A robot's forearm drive needs its gear case closed by a piece that also carries the motor. All positions count from the main gear's axis and the case's face, which has a 1 mm rubber gasket, squeezed to 0.8 mm. The case offers a 160 mm bore, six M6 threads at 88 mm radius, 26°, 78° and 130° to each side of the direction away from the motor, and two more under the motor's outer screws. The motor (70 mm pilot, four M6 on 90 mm) sits 88 mm to one side, its flange 18.8 mm outside the face. On the axis are a 55 × 72 × 9 mm ball bearing, starting 5 mm inside the face, a 40 × 52 × 7 mm lip seal on a cable tube, and a cable guard with three M3 on 62 mm. The grease must be refillable. 300 a year, in coolant mist.

Gear mesh depends on the 88 mm between bearing and motor, so one stiff piece holds both. It is milled from 6061-T6 plate in two set-ups; at 300 a year that avoids a pattern, and plate is free of pores that would leak grease.

The plate is 18 mm thick, which with the gasket puts the motor at 18.8 mm. A 159.96 mm spigot, 5.8 mm high, centres it in the case. The bearing seat is 72.02 mm, so the outer ring slides, and 9.3 mm deep, which leaves 0.3 mm of end play. The seal is pressed in from outside. The 70 mm motor bore goes right through, with a 2.8 mm chamfer for an O-ring.

The motor's two inner screws end in blind M6 threads here. The outer two pass through to the case and clamp the lobe on its gasket. Six counterbored holes take the case screws, and an M8 thread takes the grease plug.

The model, in FreeCAD:

```python
"""Gear cover. The origin lies on the main gear's axis, on the cover's underside: 0.8 mm outside the case's face, on the squeezed gasket.
z points out of the case, and the motor lies toward -x."""

import math
import FreeCAD as App
import Part
from FreeCAD import Vector

LEAD_IN = 0.8  # chamfer at the mouth of a seat
PLAY = 0.04
SLIDE, END_PLAY = 0.02, 0.3  # play of a bearing's outer ring in its seat, and of the main gear between its two bearings
PITCH = {3: 0.5, 6: 1, 8: 1.25}
TAP_DRILL = {3: 2.5, 6: 5}
CLEARANCE = {6: 6.6}
PILOT_CHAMFER = 2.8  # takes a cord of 2 round a motor's pilot
GASKET_SET = 0.8
DRILL_POINT = 140  # carbide
Z = Vector(0, 0, 1)


def polar(r, angle, centre=(0, 0)):
    return centre[0] + r * math.cos(math.radians(angle)), centre[1] + r * math.sin(math.radians(angle))


def circle_of(d, count, start=0):
    return [polar(d / 2, start + 360 * k / count) for k in range(count)]


def seat_bores(origin, inward, steps, lead_in=LEAD_IN):
    """The bores of a seat: steps of (diameter, depth below its face). A shallow relief has no lead-in."""
    cutters, top = [], 0
    for d, depth in steps:
        mouth = origin + inward * top
        cutters.append(Part.makeCylinder(d / 2, depth - top, mouth, inward))
        if depth - top > 3:
            cutters.append(Part.makeCone(d / 2 + lead_in, d / 2, lead_in, mouth, inward))
        top = depth
    return cutters


def through_holes(points, d, top, depth):
    return [Part.makeCylinder(d / 2, depth, Vector(u, v, top), -Z) for u, v in points]


def tapped_holes(points, size, top, depth):
    """Blind threads at their nominal diameter, with the drill's hole below them."""
    d, deep = TAP_DRILL[size], depth + 3 * PITCH[size]
    point = d / 2 / math.tan(math.radians(DRILL_POINT / 2))
    cutters = []
    for u, v in points:
        cutters += [Part.makeCylinder(size / 2, depth, Vector(u, v, top), -Z),
                    Part.makeCylinder(d / 2, deep, Vector(u, v, top), -Z),
                    Part.makeCone(d / 2, 0, point, Vector(u, v, top - deep), -Z)]
    return cutters


J4_MOTOR_PILOT = 70
J4_MOTOR_CIRCLE = 90
J4_CENTRES = 2 * (63 + 25) / 2
GEAR_COVER_THICK = 18
LOBE = (132, 46)
J4_FLANGE_POINTS = [(u - J4_CENTRES, v) for u, v in circle_of(J4_MOTOR_CIRCLE, 4, 45)]
J4_MOTOR_POINTS = [(u, v) for u, v in J4_FLANGE_POINTS if u > -J4_CENTRES]
LOBE_POINTS = [(u, v) for u, v in J4_FLANGE_POINTS if u < -J4_CENTRES]
GEAR_COVER_POINTS = [polar(88, a) for a in (-130, -78, -26, 26, 78, 130)]
GUARD_POINTS = circle_of(62, 3)
GEAR_COVER_SPIGOT = (160 - PLAY, 5 + GASKET_SET)
COVER_OUTLINE_LOBE = (LOBE[0] - 1, 2 * LOBE[1] - 2)
GEAR_COVER_RADIUS = 96


def gear_cover_outline():
    length, half = COVER_OUTLINE_LOBE[0], COVER_OUTLINE_LOBE[1] / 2
    corner, blend = 6, 12
    # centre of the blend between the disc and the lobe
    y = half + blend
    x = -math.sqrt((GEAR_COVER_RADIUS + blend) ** 2 - y ** 2)
    angle = math.degrees(math.atan2(y, -x))

    # along the upper half, from the disc to the lobe's end
    upper = [Vector(u, v, 0) for u, v in (
        polar(blend, -angle, (x, y)),
        polar(blend, -(angle + 90) / 2, (x, y)),
        (x, half),
        (corner - length, half),
        polar(corner, 135, (corner - length, half - corner)),
        (-length, half - corner))]
    lower = [Vector(p.x, -p.y, 0) for p in upper]

    return Part.Face(Part.Wire([
        Part.Arc(lower[0], Vector(GEAR_COVER_RADIUS, 0, 0), upper[0]).toShape(),
        Part.Arc(upper[0], upper[1], upper[2]).toShape(),
        Part.LineSegment(upper[2], upper[3]).toShape(),
        Part.Arc(upper[3], upper[4], upper[5]).toShape(),
        Part.LineSegment(upper[5], lower[5]).toShape(),
        Part.Arc(lower[5], lower[4], lower[3]).toShape(),
        Part.LineSegment(lower[3], lower[2]).toShape(),
        Part.Arc(lower[2], lower[1], lower[0]).toShape(),
    ]))


cover = gear_cover_outline().extrude(Vector(0, 0, GEAR_COVER_THICK))
r, high = GEAR_COVER_SPIGOT[0] / 2, GEAR_COVER_SPIGOT[1]
spigot = Part.makeCylinder(r, high - LEAD_IN, Vector(0, 0, LEAD_IN - high))
spigot_end = Part.makeCone(r - LEAD_IN, r, LEAD_IN, Vector(0, 0, -high))
cover = cover.fuse([spigot, spigot_end]).removeSplitter()

# bearing, seal and motor
seats = seat_bores(Vector(0, 0, -high), Z, ((72 + SLIDE, 9 + END_PLAY), (66, 11)))
seats += seat_bores(Vector(0, 0, GEAR_COVER_THICK), -Z, ((52, 7), (46, 16)))
seats += seat_bores(Vector(-J4_CENTRES, 0, GEAR_COVER_THICK), -Z,
                    ((J4_MOTOR_PILOT, GEAR_COVER_THICK + high + 0.3),), PILOT_CHAMFER)
cover = cover.cut(seats)

# case, motor, guard and lobe screws
holes = through_holes(GEAR_COVER_POINTS, CLEARANCE[6], 12, 12 + 0.5)
holes += through_holes(GEAR_COVER_POINTS, 11, 12 + 7, 7)
holes += tapped_holes(J4_MOTOR_POINTS, 6, GEAR_COVER_THICK, 10)
holes += tapped_holes(GUARD_POINTS, 3, GEAR_COVER_THICK, 7)
holes += through_holes(LOBE_POINTS, CLEARANCE[6], GEAR_COVER_THICK, GEAR_COVER_THICK + 0.5)
holes += through_holes([(20, 62)], 8, GEAR_COVER_THICK, GEAR_COVER_THICK + high + 2 * PITCH[8])  # J4 grease
cover = cover.cut(holes)

result = cover.removeSplitter()
Part.show(result)
```
